- Carries torque from a gearmotor to a track's toothed wheel and supports the wheel's far side.
- Positions run along the axis from the track's mid-plane, positive toward the motor.
- Gearmotor shaft: 16 mm, 5 mm key, tip at +29 mm. The motor's flange has a 35 mm bore around it, and the gearhead's pilot begins at +64 mm.
- Toothed wheel: 22 mm bore, hub from +16 to -16 mm, keyway for a 6 × 28 mm key.
- Sleeve between hub and bearing: 22.2 mm bore, 26 mm across, from -16 to -54.5 mm.
- Bearing 6004 (20 mm bore, 12 mm wide): from -54.5 to -66.5 mm.
- Loads: 54 N m peak, with 810 N of belt pull at the wheel plus the belt's pretension.
- Wet outdoors; 200 a year. The wheel must come off for service.

A separate coupling would not fit between motor and wheel, so the shaft's own end is the coupling. It is 34 mm across, which clears the 35 mm bore, with a 16 mm socket 30 mm deep and a slot for the motor's key.

From there the diameters only step down, to 22 and then 20 mm, so wheel, sleeve and bearing all go on from one end. The 34 mm part forms the wheel's shoulder. An M6 thread in the end takes a cap that clamps the whole stack. Hub and sleeve add up to 32 + 38.5 = 70.5 mm; with the step at the bearing just as far from the wheel's shoulder, a hub or sleeve that is a little short would let the bearing land on the step and leave the wheel loose. So the step lies 0.5 mm inside the sleeve, at -54 mm, and the shaft ends 0.8 mm inside the bearing's face, at -65.7 mm, where the cap can't land on it. Both gaps are enough for hub, sleeve and shaft lengths that are each 0.1 mm off and a bearing 0.12 mm narrow, 0.42 mm in all.

At the wheel's key seat about 18.5 mm of core remains: 16 × 54,000 / (π × 18.5³) = 43 MPa of shear. The belt's 810 N also bends the shaft between the bearing's middle and the motor, taken as held at +64 mm: 810 × 60.5 × 64 / 124.5 = 25,200 N mm, or 40 MPa at the same core. Together they make √(40² + 3 × 43²) = 85 MPa, and about 110 MPa if the pretension doubles the bending. Stainless 303 yields from about 190 MPa, so it carries that; it also turns well and resists the water. The outer seats are turned in one chucking to run true.

The model, in FreeCAD:

```python
"""Drive shaft. z = 0 is its motor end, at +58 mm from the track's mid-plane, and z runs away from the motor."""

import FreeCAD as App
import Part
from FreeCAD import Vector

WHEEL_W = 80
DRIVE_WHEEL_BORE = [(106, 24), (22, 56), (106, WHEEL_W)]
DRIVE_SHAFT = [(34, 42), (21.98, 74), (21.9, 112), (20.01, 123.7)]  # the last step lies 0.5 inside the sleeve, the end 0.8 inside the bearing: the cap clamps the stack alone
CAP_THREAD = (6, 10)
DRIVE_SOCKET, SOCKET_SLOT_DEPTH = [(16, 30)], 10  # takes the gearhead's shaft
WHEEL_KEY = (6, 28, 3.5)
WHEEL_KEY_Z = 58
OUTPUT_D = 16
OUTPUT_KEY = 5
UP, DOWN = Vector(0, 0, 1), Vector(0, 0, -1)
PITCH = {3: 0.5, 4: 0.7, 5: 0.8, 6: 1, 8: 1.25, 10: 1.5, 12: 1.75}
DRILL_POINT = 0.3  # height of a 118 degree point, in diameters


def half_section(edge=0.5):
    """The corners (r, z) of the shaft, up the outside and down the bore, with its outer edges broken."""
    (d1, z1), (d2, z2), (d3, z3), (d4, z4) = DRIVE_SHAFT
    r1, r2, r3, r4 = d1 / 2, d2 / 2, d3 / 2, d4 / 2
    bore_d, bore_z = DRIVE_SOCKET[0]
    bore_r = bore_d / 2
    small = min(edge, 0.4 * (r3 - r4))
    return [
        (r1 - edge, 0), (r1, edge),
        (r1, z1 - edge), (r1 - edge, z1),
        (r2, z1), (r2, z2),
        (r3, z2), (r3, z3 - small), (r3 - small, z3),
        (r4, z3), (r4, z4 - edge), (r4 - edge, z4),
        (0, z4), (0, bore_z),
        (bore_r, bore_z), (bore_r, edge), (bore_r + edge, 0),
    ]


def turned(points):
    corners = [Vector(r, 0, z) for r, z in points]
    face = Part.Face(Part.makePolygon(corners + corners[:1]))
    return face.revolve(Vector(0, 0, 0), UP, 360)


def drilled(d, depth, start, direction):
    """A blind hole from start, ending in the drill's point."""
    return [
        Part.makeCylinder(d / 2, depth, start, direction),
        Part.makeCone(d / 2, 0, DRILL_POINT * d, start + direction * depth, direction),
    ]


def tap_drill(d):
    return round(d - PITCH[d] + 0.01, 1)


def tapped(d, depth, start, direction):
    """A blind thread, drilled three pitches deeper."""
    thread = Part.makeCylinder(d / 2, depth, start, direction)
    return [thread] + drilled(tap_drill(d), depth + 3 * PITCH[d], start, direction)


def key_seat(x, z, width, length, depth):
    """A round-ended seat along z, sunk from x towards the axis."""
    r = width / 2
    low, high = z - length / 2, z + length / 2
    a, b = Vector(x, -r, low + r), Vector(x, -r, high - r)
    c, d = Vector(x, r, high - r), Vector(x, r, low + r)
    wire = Part.Wire([
        Part.LineSegment(a, b).toShape(),
        Part.Arc(b, Vector(x, 0, high), c).toShape(),
        Part.LineSegment(c, d).toShape(),
        Part.Arc(d, Vector(x, 0, low), a).toShape(),
    ])
    return Part.Face(wire).extrude(Vector(-depth, 0, 0))


def make_drive_shaft():
    part = turned(half_section())
    cuts = tapped(*CAP_THREAD, Vector(0, 0, DRIVE_SHAFT[-1][1]), DOWN)
    cuts += drilled(OUTPUT_D - 2, 1, Vector(0, 0, DRIVE_SOCKET[0][1]), UP)
    cuts.append(key_seat(DRIVE_SHAFT[0][0] / 2, 0, OUTPUT_KEY, 2 * DRIVE_SOCKET[0][1], SOCKET_SLOT_DEPTH))
    cuts.append(key_seat(DRIVE_WHEEL_BORE[1][0] / 2, WHEEL_KEY_Z, *WHEEL_KEY))
    for tool in cuts:
        part = part.cut(tool)
    return part.removeSplitter()


result = make_drive_shaft()
Part.show(result)
```
